Needed: 400,000 a year of the dark centre of a toy robot's eye, two to a robot.

- It fits into a translucent ring lit from behind, and must stay dark when the ring glows.
- The ring's recess is 15 mm across at its floor and 15.1 at its mouth. The floor lies 1.8 mm behind the eye's datum surface and the mouth's edge 0.2 behind it.
- In the middle of the floor is a through hole, 3 mm across and 1.2 long. Behind it there is 10 mm of free space.
- The front should look like a rounded eye and give a fingernail no edge to lift.
- It must stay in place for good, also after a 0.8 m drop.

Black ABS blocks the light and takes a glossy surface straight from the mould, so nothing needs painting.

The disc is 14.8 mm across at its back, which leaves 0.1 mm all round in the recess. Its front is a shallow dome that rises from 0.4 mm below the datum at the edge to 0.35 above it in the middle. The edge therefore lies 0.2 mm below the ring's, out of reach of a nail.

A peg of 2.94 mm goes through the 3 mm hole with a glue gap of 0.06 across, and centres the disc. It comes out 0.7 mm behind the ring, with a small taper as a lead-in. That free tip is also where the mould can be gated without a mark in sight.

The model, in CadQuery:

```python
"""Pupil."""

import math

import cadquery as cq

GLUE_GAP = 0.06
PUPIL_D = 15
EYE_T = 3
PUPIL_SEAT = 1.8
PEG_D = 3

r, peg = PUPIL_D / 2 - 0.1, (PEG_D - GLUE_GAP) / 2

# domed front: a sphere centred on the axis, from the crown to the rim
rim, crown_h = r - 0.05, 0.35 + 0.4
dome_r = (rim**2 + crown_h**2) / (2 * crown_h)
dome_mid = (rim / 2, 0.35 - dome_r + math.sqrt(dome_r**2 - (rim / 2) ** 2))

result = (
    cq.Workplane("XZ")
    .moveTo(0, 0.35)
    .threePointArc(dome_mid, (rim, -0.4))
    .lineTo(r, -PUPIL_SEAT)
    .lineTo(peg, -PUPIL_SEAT)
    .lineTo(peg, -EYE_T - 0.4)
    .lineTo(peg - 0.3, -EYE_T - 0.7)
    .lineTo(0, -EYE_T - 0.7)
    .close()
    .revolve(360, (0, 0, 0), (0, 1, 0))
)
```
